- The catch holds a breaker's spring-loaded cradle until the trip bar lets go.
- Datum: the catch's own pivot, a 5 mm pin; x toward the trip bar, z up.
- Cradle: its tip ends at x = −6 with its latch face at z = 16, pushing upward with about 230 N. Allow 0.6 mm of overtravel on a reset.
- Trip bar: a sear 1 mm thick stands from x = 33 to 34 with its top edge at z = 2, and holds up the catch's far end.
- Return spring: hooked to a fixed pin at (9, 17); its other hook goes to (23, 9) on the catch.
- A fixed 4 mm pin at (−8, −20) must end the swing after 12°.
- Two sleeves 8 mm across stand on the pivot, 3.4 mm apart, with the catch between them.
- Sliding contact at each trip and reset; no regular lubrication. 2,000 a year.

A high force must be held by a light trip bar, so leverage comes first. The lip takes the cradle's 230 N about 7.5 mm from the pivot, and the tail rests on the sear at 33.5 mm: 230 × 7.5 / 33.5 = 51 N.

The lip hooks 3 mm over the cradle's tip, with its face at z = 16.6 for the overtravel. At its root it is about 3.8 mm high and 3 mm thick. The load 2.5 mm out gives 575 N·mm over 7.2 mm³, or 80 MPa. A leg below the pivot meets the fixed pin after 12°. A 2.5 mm eye takes the spring, which lifts the tail.

Strength is ample, but sliding would wear the lip and shift the trip point. Hence case-hardening steel: laser cut, drilled in a jig, hardened to 58 HRC, with bore and latch face ground afterwards to remove distortion.

CAD program (CadQuery, mm):

```python
"""Cradle catch. The cradle pushes its lip aside unless its tail stands on the sear. Its spring lifts the tail, and its leg ends the swing.
Drawn in the breaker's coordinates: the catch's pivot, the brief's datum, lies at x = 50, z = 66."""

import math
import cadquery as cq

PLAY = 0.2  # of pins and plates that move on cut or moulded faces
CASE_SPLIT = 80
LEVER_T = 3
PIVOT_D = 5
PIN_D = 4
CRADLE_TOP = 82
CRADLE_TIP = 44
CATCH_AT = (50, 66)
CATCH_SWING = 12
CATCH_BITE = 3
CATCH_STOP_AT = (42, 46)
CATCH_EYE_AT = (73, 75)
CATCH_EYE, CATCH_GAP, LEVER_R = 2.5, 0.6, 0.5  # the gap is the cradle's overtravel on a reset
CATCH_BACK = [(77, 73), (76, 78), (70, 78), (69, 73), (54, 76), (49, 86), (46, 87)]
TRIP_AT = (84, CASE_SPLIT)
SEAR_DROP = 12
PIVOT_HOLE = PIVOT_D + PLAY / 2


def turned(point, angle, about=(0, 0)):
    """A point (x, z), given from a pivot, after the pivot has turned about +y."""
    c, s = math.cos(math.radians(angle)), math.sin(math.radians(angle))
    return (about[0] + point[0] * c + point[1] * s, about[1] - point[0] * s + point[1] * c)


def less(a, b):
    return (a[0] - b[0], a[1] - b[1])


grinding_stock = 0

lip, throat, tail = CRADLE_TOP + CATCH_GAP, CRADLE_TIP + 1, TRIP_AT[1] - SEAR_DROP
leg = turned(less(CATCH_STOP_AT, CATCH_AT), -CATCH_SWING, CATCH_AT)[0] + PIN_D / 2
hip, foot = CATCH_AT[1] - 3, CATCH_STOP_AT[1] - 3
front = [(CRADLE_TIP - CATCH_BITE, lip + 1.5), (CRADLE_TIP - CATCH_BITE, lip - grinding_stock), (throat, lip - grinding_stock), (throat, hip), (leg, hip - 5), (leg, foot), (leg + 4, foot)]
rear = [(CATCH_AT[0] + 5, hip), (CATCH_AT[0] + 9, tail), (TRIP_AT[0], tail), (TRIP_AT[0], tail + 1.5), *CATCH_BACK]
holes = (
    cq.Workplane("XZ")
    .moveTo(*CATCH_AT)
    .circle(PIVOT_HOLE / 2)
    .moveTo(*CATCH_EYE_AT)
    .circle(CATCH_EYE / 2)
    .extrude(LEVER_T, both=True)
)
catch = (
    cq.Workplane("XZ")
    .polyline(front + rear)
    .close()
    .extrude(LEVER_T / 2, both=True)
    .edges("|Y")
    .fillet(LEVER_R)
    .cut(holes)
)

result = catch
```
